Carries an optical encoder's glass code disc on its spindle. Heights are from the encoder's mounting face.
- Spindle: 7.975 across, ending at 19.5
- Bearing under the hub: inner ring 8 × 10.6, end face at 14; the fixed housing round it, 23 across, also ends at 14
- Disc: 44 across, 14 bore, 1 thick, underside at 16.5; centred by eye under a microscope before its glue sets, and needs up to 0.1 of sideways movement
- Tracks and light beam: from radius 15 outward
- Circuit board: underside at 20, with a 12 hole
- 2000 rpm, about 100 °C
- The disc must not wobble: the mask above it is 0.15 away
- 12,000 pieces a year

Wobble decides this part. The bore is too loose to hold the hub square: over its length of 5.5, 0.025 of play would let the disc's rim rise by 0.1. What squares the hub is the end of the step underneath, pressed down on the bearing's inner ring while the adhesive sets. So that end, the bore and the disc's seat are all turned in one chucking: the step points away from the chuck, a grooving tool cuts the seat behind the flange, and the hub is parted off at its nose. Stainless 303 cuts cleanly and won't rust beside the optics.

The bore is 8, which is 0.025 wider than the spindle and leaves room for adhesive. A flange 24 across and 2 thick carries the disc. It gives the glue a wide, flat ring, and ends at radius 12, well inside the light beam.

Above it a nose 13.7 across passes through the disc. That is 0.15 loose on each side, so the disc can be nudged until its tracks run true. The nose ends level with the spindle at 19.5, 0.5 below the board.

Underneath, a small step 10.4 across and 0.5 high rests on the bearing's inner ring alone. It lifts the flange 0.5 clear of the fixed housing.

CAD program (CadQuery, mm):

```python
"""Disc hub."""

import cadquery as cq

HUB_H = 14
SPINDLE_SHOULDER_D = 10.4
SPINDLE_SHOULDER = 0.5
SPINDLE_END = 19.5
DISC_BORE = 14
DISC_Z = 16.5
DISC_FLANGE_D = 24
DISC_HUB_BORE = 8
DISC_PLAY = 0.15                # a side, to centre its tracks in

bore, nose, back = DISC_HUB_BORE / 2, DISC_BORE / 2 - DISC_PLAY, HUB_H + SPINDLE_SHOULDER
hub = (
    cq.Workplane("XZ")
    .polyline([
        (bore, SPINDLE_END), (nose - 0.3, SPINDLE_END), (nose, SPINDLE_END - 0.3),
        (nose, DISC_Z), (DISC_FLANGE_D / 2, DISC_Z), (DISC_FLANGE_D / 2, back),
        (SPINDLE_SHOULDER_D / 2, back), (SPINDLE_SHOULDER_D / 2, HUB_H),
        (bore + 0.3, HUB_H), (bore, HUB_H + 0.3),
    ])
    .close()
    .revolve(360, (0, 0, 0), (0, 1, 0))
)

result = hub
```
